- First gear of a small servo's train, carried by the motor shaft.
- Datum: the motor's front face, heights away from the motor.
- Shaft: Ø2, knurled to Ø2.04 near its end, tip at 4.9. The motor's pilot is 1 high.
- It drives a 44-tooth wheel: module 0.3, 20°, profile shift −0.3, teeth thinned by 0.03, axis 8.4 mm away, face from 3.55 to 4.75. The ratio is 3.67.
- It turns in a Ø5.1 hole, open towards the wheel, with a roof at 5.1. The motor goes in with this part already on it.
- 12 mN·m at stall, up to 19,000 rpm, greased, with constant reversals.
- 2,000 a year.

A ratio of 3.67 against 44 teeth means 12 teeth, at module 0.3. Twelve teeth at 20° are undercut unless the profile is shifted out by at least 0.298, so I use 0.3, which matches the wheel's −0.3 and keeps the 8.4 mm centres. The tips come to Ø4.38 and pass through the Ø5.1 hole.

The load is small: 12 / 1.8 = 6.7 N, or roughly 60 MPa at the tooth root on the wheel's 1.2 mm face. Free-cutting brass carries that. It is turned and reamed in one chucking, then hobbed.

The pinion is 2.8 mm long, more than twice the wheel's face. The extra length is for grip on the knurl, since only 0.5 mm of metal lies between the Ø2 bore and the tooth roots. A 0.15 mm chamfer at the lower end of the bore starts it on the shaft. The teeth are thinned by 0.03 mm, which with the wheel's 0.03 gives the mesh 0.06 mm of backlash.

The part in build123d (millimetres):

```python
"""Motor pinion. z = 0 is its lower end, 2.1 above the motor's front face; its top is flush with the shaft's tip."""

from functools import cache
from math import acos, cos, degrees, pi, radians, sin, tan
from typing import NamedTuple
from build123d import *

class Gear(NamedTuple):
    """Involute spur teeth, 20 degrees; backlash is what each tooth is thinned by."""
    module: float
    teeth: int
    shift: float
    backlash: float

    @property
    def pitch_d(self):
        return self.module * self.teeth

    @property
    def tip_d(self):
        return self.pitch_d + 2 * self.module * (1 + self.shift)

    @property
    def root_d(self):
        return self.pitch_d - 2 * self.module * (1.25 - self.shift)


PRESSURE_ANGLE = 20
MOTOR_PINION = Gear(0.3, 12, 0.3, 0.03)
MOTOR_PINION_W = 2.8
STUB_LEAD = 0.15
MOTOR_SHAFT_D = 2


def polar(r, angle):
    return r * cos(radians(angle)), r * sin(radians(angle))


def rim(part, z, radius=None):
    """The edges of a part that lie at one height; with a radius, only the circles of that size."""
    edges = [e for e in part.edges() if all(abs((e @ t).Z - z) < 1e-5 for t in (0, 0.3, 1))]
    return [e for e in edges if radius is None or e.geom_type == GeomType.CIRCLE and abs(e.radius - radius) < 1e-5]


def half_tooth(gear, r):
    """Half the angle that a tooth spans at a radius."""
    pressure = radians(PRESSURE_ANGLE)
    roll = acos(min(1, gear.pitch_d / 2 * cos(pressure) / r))
    thick = pi / 2 + 2 * gear.shift * tan(pressure) - gear.backlash / gear.module
    return degrees(thick / gear.teeth + tan(pressure) - pressure - tan(roll) + roll)


@cache
def gear_outline(gear):
    """Involute flanks and round roots, with a tooth on +X."""
    root, tip, pitch = gear.root_d / 2, gear.tip_d / 2, 360 / gear.teeth
    foot = max(gear.pitch_d / 2 * cos(radians(PRESSURE_ANGLE)), root + 0.4 * gear.module)
    radii = (foot, foot + 0.4 * (tip - foot), tip)
    with BuildSketch() as outline:
        with BuildLine():
            for at in (k * pitch for k in range(gear.teeth)):
                for side in (-1, 1):
                    ThreePointArc(*[polar(r, at + side * half_tooth(gear, r)) for r in radii])
                ThreePointArc(*[polar(tip, at + side * half_tooth(gear, tip)) for side in (-1, 0, 1)])
                ThreePointArc(polar(foot, at + half_tooth(gear, foot)), polar(root, at + pitch / 2), polar(foot, at + pitch - half_tooth(gear, foot)))
        make_face()
    return outline.sketch


@cache
def make_motor_pinion():
    with BuildPart() as part:
        with BuildSketch():
            add(gear_outline(MOTOR_PINION))
            Circle(MOTOR_SHAFT_D / 2, mode=Mode.SUBTRACT)
        extrude(amount=MOTOR_PINION_W)
        chamfer(rim(part, 0, MOTOR_SHAFT_D / 2), STUB_LEAD)
    return part.part


result = make_motor_pinion()
```
